Focus in a plate imager is set once, at assembly, by raising or lowering the camera above a fixed lens. This part carries the camera and sets its height.
- Datum: the flat top of the lens clamp, a ring of 62 mm bore and 76 mm outside diameter. The part rests and turns on it.
- The camera's adaptor passes down through the part into the clamp. It has an external M64 x 1 thread from 2.7 to 25.7 mm above the datum.
- Screw heads under the camera, outside that thread, are 24.7 mm above the datum.
- The camera must move 2.5 mm up or down, and stay square to the lens.
- It is turned by hand with a tool from the side, with the camera's weight on it.
- Load: camera and adaptor, 2.8 kg.
- 200 are needed a year.

Because the camera's weight always presses it onto the clamp, this can be a plain threaded ring. One turn moves the camera 1 mm.

The ring is 10 mm high. At nominal focus 7.3 mm of thread is engaged, and 4.8 mm when the camera is 2.5 mm higher. Its 78 mm outside diameter reaches 1 mm past the 76 mm seat all round.

Six 3.2 mm holes around the rim take a pin spanner. They are 60 degrees apart, so moving the spanner by one hole gives 1/6 mm of focus. Each is 3.5 mm deep in a 7 mm wall, which keeps it out of the thread. With friction of 0.3, the seat resists with about 27 N x 0.3 x 35 mm = 0.28 N m, and the thread with about 27 N x 0.3 x 32 mm / cos 30° = 0.30 N m. Together that is about 0.6 N m, easy by hand. The camera must be held meanwhile, or the thread's friction carries it round with the ring and the focus stays as it was.

It is turned from 6061. Seat and thread are cut in one chucking, because a seat out of square with the thread would tilt the camera.

The model, in build123d:

```python
"""Focus ring."""

from build123d import *

RIGHT = (1, 0, 0)
REAR = (0, 1, 0)
CUT = Mode.SUBTRACT


def axes(origin, x, z):
    return Location(Plane(origin, x_dir=x, z_dir=z))


FOCUS_THREAD = 64
RING_D = 78
RING_H = 10


def rod(d, start, end, places=((0, 0),), mode=Mode.ADD):
    """A cylinder along the z of each place."""
    with Locations(*places), Locations((0, 0, (start + end) / 2)):
        Cylinder(d / 2, abs(end - start), mode=mode)


with BuildPart() as ring:
    rod(RING_D, 0, RING_H)
    rod(FOCUS_THREAD, 0, RING_H, mode=CUT)
    rod(3.2, RING_D / 2 - 3.5, RING_D / 2, [Rot(0, 0, 30 + 60 * k) * axes((0, 0, RING_H / 2), REAR, RIGHT) for k in range(6)], CUT)  # for a pin spanner

result = ring.part
```
